- Wires come out of a drone's hollow arm into the controller below; this piece shuts the opening round them.
- Its seat is a plastic collar with a window of 26 mm (x) by 24 mm (y) and 7 mm corners. The datum is the window's middle.
- Two AWG 8 silicone power leads pass at (5, ±5.5), and one thin three-core screened cable at (−6.5, 0).
- The arm can hold damp air, dust and water drops. The controller's side must stay dry, to IP55.
- The leads carry 33 A each and get warm. They move a little with vibration.
- Volume: 80,000 a year.

The opening has three leads and no pressure behind it, so a thick rubber plug is enough. I make it 26.3 × 24.3 mm, 0.3 mm over the window each way, so that it sits snug in the collar. That squeeze is only about 1%, too little to hold or seal it once the rubber has set and the leads tug at it, so it is glued in all round with an adhesive made for EPDM.

Each lead has its own bore, 6.1 mm for power and 3.4 mm for the cable, cut tight on its jacket. One shared hole would leave gaps between round leads. At least 3.6 mm of rubber stays between a bore and the edge, and 4.9 mm between the power bores.

The thickness of 6 mm gives each jacket a long seal and keeps the plug from tipping as the leads move. EPDM stands the warmth and the damp. The profile is constant, so it is cut from sheet by water jet, with its bores in the same run. A steel-rule die would dish the walls of rubber this thick, and the 3.4 mm bore is narrower than the sheet is thick.

The model, in CadQuery:

```python
"""Supply grommet. Shuts the controller off from the tube, with a tight bore for each lead.
x is measured from the controller's middle, so the window's middle, the brief's datum, lies at x = -30.5. z = 0 is the face toward the controller."""

import cadquery as cq

SUPPLY_WINDOW, SUPPLY_GROMMET = (-30.5, 26, 24, 7), (23, 6)  # where the leads enter the tube: middle, length, width, corner; height, thickness
ESC_SUPPLY = (-25.5, 5.5)
ESC_SIGNAL_X = -37


def supply_window(more=0):
    x, length, width, corner = SUPPLY_WINDOW
    return (
        cq.Sketch()
        .push([(x, 0)])
        .rect(length + 2 * more, width + 2 * more)
        .reset()
        .vertices()
        .fillet(corner + more)
        .reset()
    )


SUPPLY_BORES = [((ESC_SUPPLY[0], ESC_SUPPLY[1]), 6.1), ((ESC_SUPPLY[0], -ESC_SUPPLY[1]), 6.1), ((ESC_SIGNAL_X, 0), 3.4)]

grommet = cq.Workplane("XY").placeSketch(supply_window(0.15)).extrude(SUPPLY_GROMMET[1])
for point, d in SUPPLY_BORES:
    bore = cq.Workplane("XY").moveTo(*point).circle(d / 2).extrude(SUPPLY_GROMMET[1])
    grommet = grommet.cut(bore)

result = grommet
```
